- Closes a quadcopter arm's motor pod from below, forms its landing foot, and makes the arm click at both ends of its fold.
- Datum: fold pivot, x along the arm, z from the ground (foot at z 0).
- Arm: underside z 14.1; channel above it 4.4 wide from x 3 to 12.3, falling to 3.8 at 15.5. At the tip, a bridge with its top at z 19.5; the slot behind it is 3.3 wide and ends at x 23.05.
- Motor: can 7 diameter, axis x 18, lower end z 7.2, pushed in first. Two 0.6 leads leave its base and rise on the pivot side into the channel.
- Fixed cheek under the arm: top z 13.9, with grooves 0.4 deep at radius 3.7, flanks 30°, lying 5.4° beyond each end of the 125° travel.
- Landing: 20 N up on the foot.
- 800,000 a year; damp storage.

One PA6 moulding does all three jobs, because nylon bends repeatedly and stands knocks.

The click comes from a leaf that runs from the pod toward the pivot, inside the arm's channel. It is 8.6 mm from root to ridge and tapers from 1.5 to 0.65 mm, which spreads the strain along it. The ridge hangs 0.9 mm below the leaf, so it lifts 0.7 mm between grooves. Since the grooves lie beyond the stops, it rests on a flank and keeps pushing the arm home. Flanks of 30 degrees match the grooves and do not wedge.

The cup grips the can with four crush ribs. A ledge 0.2 mm below the can leaves room for a long one. A duct beside it, 2 mm wide inside, takes the leads.

The foot is a 1.6 mm peg: 20 N over 2 mm² is 10 MPa. At the far side a hook, 0.8 mm thick at its root, passes behind the bridge and catches on top.

CAD program (FreeCAD, mm):

```python
"""Arm cover. The pod's lower half with the foot, the duct for the leads, the hook and the detent leaf.
The motor goes in from below, so the pod has a seam at the arm's underside"""

import math
import FreeCAD as App
import Part
from FreeCAD import Vector

ARM_LENGTH = 18  # hinge to rotor
DRAFT = 1
PLAY = 0.1  # a side, between mouldings
CHEEK_R = 4.9
LOWER_CHEEK_Z = 13.9
DETENT_R = 3.7
DETENT_LONG = 1
DETENT_FLANK = 30
DETENT_LIFT = 0.7
HEEL_H = 0.2  # the arm stands on a heel behind the pivot
ARM_Z = LOWER_CHEEK_Z + HEEL_H
ARM_WIDEST, ARM_NECK = (4.2, 3.9), (15.5, 2.8)  # x, half width
CHANNEL_W = 4.4
POD_R = 4.6
POD_TOP = 23.9
LUG_TOP = 19.5
HOOK_W, HOOK_T, HOOK_LEAN, HOOK_BARB, HOOK_TOP = 3, 0.8, 0.3, 0.55, 20.7
HOOK_RELIEF = 0.2  # off its back, so that it lets go 0.3 before it meets the motor
CUP_KNEE_Z, CUP_Z, CUP_R = 10.4, 4.7, 3.5
ARM_WALL, THIN_WALL = 0.9, 0.7
PEG_D = 1.6
DUCT_R, DUCT_W, DUCT_Z = 5.7, 3.4, 5.5
LEAF_W, LEAF_T, LEAF_TIP_T = 4, 1.5, 0.65  # the cover's free end is the detent spring, tapered to an even strain
LEAF_PLAY = 0.05  # a side, between its head and the channel's walls
MOTOR_D, MOTOR_L, MOTOR_Z = 7, 16, 23.2  # z of the can's front face
CRUSH = 0.2
CRUSH_RIB_D = 0.8
CATCH_PLAY = 0.15  # under the hook's barb, so that it catches at either limit of the mouldings


def both_sides(half):
    """Corners on the right, and their mirror images on the left."""
    return [*half, *((-x, *rest) for x, *rest in reversed(half) if x)]


def both_flanks(half):
    """Corners on one flank of an arm, and their mirror images on the other."""
    return [*((x, -y) for x, y in half), *reversed(half)]


def polygon(points):
    """A closed wire through the points."""
    return Part.makePolygon([*points, points[0]])


def section(corners, x0=0, y0=0):
    """An upright face through (x, z) corners, x counted from x0."""
    return Part.Face(polygon([Vector(x0 + x, y0, z) for x, z in corners]))


def inset(corners, distance):
    """Counterclockwise (x, y) corners, with every side moved in by distance."""
    moved = []
    for i, (x, y) in enumerate(corners):
        (xa, ya), (xb, yb) = corners[i - 1], corners[(i + 1) % len(corners)]
        before = Vector(ya - y, x - xa, 0).normalize()
        after = Vector(y - yb, xb - x, 0).normalize()
        shift = (before + after) * (distance / (1 + before.dot(after)))
        moved.append((x + shift.x, y + shift.y))
    return moved


def oblong(x0, x1, y0, y1):
    return [(x0, y0), (x1, y0), (x1, y1), (x0, y1)]


def drafted(corners, z0, z1, angle):
    """The outline, true to size at z0, run to z1 with sides that lean in by angle (out, if it is negative)."""
    far = inset(corners, lean(abs(z1 - z0), angle))
    return Part.makeLoft([polygon([Vector(x, y, z0) for x, y in corners]),
                          polygon([Vector(x, y, z1) for x, y in far])], True, True)


def lean(height, angle=DRAFT):
    return height * math.tan(math.radians(angle))


def round_heel(solid, z, radius):
    """Fillet the edge of the floor at z that is nearest the hinge."""
    floor_edges = [e for e in solid.Edges if abs(e.CenterOfMass.z - z) < 0.01]
    return solid.makeFillet(radius, [min(floor_edges, key=lambda e: e.CenterOfMass.x)])


def radius_arc(start, end, radius):
    """An upright arc between (x, z) points on the pod's section, bulging to the left of its way."""
    (x0, z0), (x1, z1) = start, end
    chord = math.hypot(x1 - x0, z1 - z0)
    sagitta = radius - math.sqrt(radius**2 - (chord / 2)**2)
    middle = ((x0 + x1) / 2 - (z1 - z0) / chord * sagitta, (z0 + z1) / 2 + (x1 - x0) / chord * sagitta)
    return Part.Arc(*(Vector(ARM_LENGTH + x, 0, z) for x, z in (start, middle, end))).toShape()


def polyline(*points):
    """Upright lines through (x, z) points on the pod's section."""
    return Part.makePolygon([Vector(ARM_LENGTH + x, 0, z) for x, z in points]).Edges


def flank(x):
    """Half the arm's width at x: it is even beside the eye, then narrows toward the pod."""
    (x1, y1), (x2, y2) = ARM_WIDEST, ARM_NECK
    return y1 + (y2 - y1) * max(x - x1, 0) / (x2 - x1)


def detent_ridge(height, z, length):
    """A ridge that points down from z."""
    corners = both_sides([(0.15, z - height), (0.15 + lean(height, 90 - DETENT_FLANK), z)])
    face = Part.Face(polygon([Vector(DETENT_R - length / 2, y, z) for y, z in corners]))
    return face.extrude(Vector(length, 0, 0))


def crush_ribs(z0, z1):
    """They still grip the can when the nylon has swollen."""
    r = (MOTOR_D - CRUSH + CRUSH_RIB_D) / 2
    ribs = []
    for angle in (45, 135, 225, 315):
        a = math.radians(angle)
        ribs.append(Part.makeCylinder(CRUSH_RIB_D / 2, z1 - z0, Vector(ARM_LENGTH + r * math.cos(a), r * math.sin(a), z0)))
    return ribs


POD_BASE, POD_DIR = Vector(ARM_LENGTH, 0, 0), Vector(0, 0, 1)
HOOK_CATCH_Z = LUG_TOP + CATCH_PLAY
LEAF_TIP_X = DETENT_R - DETENT_LONG / 2 - 0.1


def cup_room():
    """A ledge backs the motor's rim, with room for the longest can; the leads turn under it."""
    seat_z, bore, floor = MOTOR_Z - MOTOR_L - 2 * PLAY, MOTOR_D / 2 + 0.02, CUP_Z + ARM_WALL
    profile = section([(0, floor), (2.6, floor), (2.95, seat_z), (bore, seat_z),
                       (bore + lean(ARM_Z - seat_z, 0.6), ARM_Z), (0, ARM_Z)], ARM_LENGTH)
    return profile.revolve(POD_BASE, POD_DIR, 360)


def cup_lead_in():
    r, depth = (MOTOR_D + 0.3) / 2, 0.6
    return Part.makeCone(r - lean(depth, 30), r, depth, Vector(ARM_LENGTH, 0, ARM_Z - depth))


def duct_passage():
    """The leads' way up beside the can."""
    half = DUCT_W / 2 - THIN_WALL
    floor = DUCT_Z + THIN_WALL - 0.1
    passage = drafted(oblong(ARM_LENGTH - DUCT_R + THIN_WALL, ARM_LENGTH - 1, -half, half), ARM_Z + LEAF_T, floor, 0.6)
    return round_heel(passage, floor, 1)


def detent_leaf():
    """It lies in the arm's channel and closes it."""
    root_x, end_x, head = ARM_LENGTH - DUCT_R, ARM_LENGTH - MOTOR_D / 2 - 0.2, CHANNEL_W / 2 - LEAF_PLAY
    plan = [(LEAF_TIP_X, head), (CHEEK_R, head), (CHEEK_R + 1, LEAF_W / 2), (root_x, LEAF_W / 2), (end_x, flank(end_x) - ARM_WALL - 1.5 * PLAY)]
    side = section([(0, ARM_Z), (ARM_LENGTH, ARM_Z), (ARM_LENGTH, ARM_Z + LEAF_T), (root_x, ARM_Z + LEAF_T),
                    (DETENT_R, ARM_Z + LEAF_TIP_T), (0, ARM_Z + LEAF_TIP_T)], 0, -POD_R)
    leaf = side.extrude(Vector(0, 2 * POD_R, 0))
    leaf = leaf.common(drafted(both_flanks(plan), ARM_Z, ARM_Z + LEAF_T, 3))
    return leaf.fuse(detent_ridge(HEEL_H + DETENT_LIFT, ARM_Z, DETENT_LONG)).removeSplitter()


duct = drafted(oblong(ARM_LENGTH - DUCT_R, ARM_LENGTH - 2, -DUCT_W / 2, DUCT_W / 2), ARM_Z, DUCT_Z, 0.6)
duct = round_heel(duct, DUCT_Z, 1 + THIN_WALL)

reach, back = HOOK_LEAN + PLAY + HOOK_BARB, HOOK_LEAN - HOOK_T + HOOK_RELIEF
hook = section([(-HOOK_T, ARM_Z), (0, ARM_Z), (HOOK_LEAN, HOOK_CATCH_Z), (reach, HOOK_CATCH_Z), (reach - 0.05, HOOK_CATCH_Z + 0.2), (HOOK_LEAN, HOOK_TOP),
                (back + lean(HOOK_TOP - HOOK_CATCH_Z, 5), HOOK_TOP), (back, HOOK_CATCH_Z)], ARM_LENGTH + POD_R, -HOOK_W)
hook = hook.extrude(Vector(0, 2 * HOOK_W, 0))
hook = hook.common(drafted(oblong(ARM_LENGTH, ARM_LENGTH + 7, -HOOK_W / 2, HOOK_W / 2), ARM_Z, POD_TOP, 0.6))

knee, peg, toe = (POD_R - lean(ARM_Z - CUP_KNEE_Z), CUP_KNEE_Z), PEG_D / 2, 0.6
profile = Part.Wire([
    *polyline((0, ARM_Z), (POD_R, ARM_Z), knee),
    radius_arc(knee, (CUP_R, CUP_Z), 25),  # a cone, crowned to leave a wall round the motor's rim
    *polyline((CUP_R, CUP_Z), (peg + lean(CUP_Z - toe), CUP_Z), (peg, toe)),
    radius_arc((peg, toe), (peg - toe, 0), toe),
    *polyline((peg - toe, 0), (0, 0), (0, ARM_Z)),
])
cover = Part.Face(profile).revolve(POD_BASE, POD_DIR, 360)
cover = cover.multiFuse([duct, hook, detent_leaf()]).removeSplitter()
cover = cover.cut(cup_room().cut(crush_ribs(CUP_Z + ARM_WALL, ARM_Z)))
cover = cover.cut(duct_passage())
cover = cover.cut(cup_lead_in())

result = cover.removeSplitter()
Part.show(result)
```
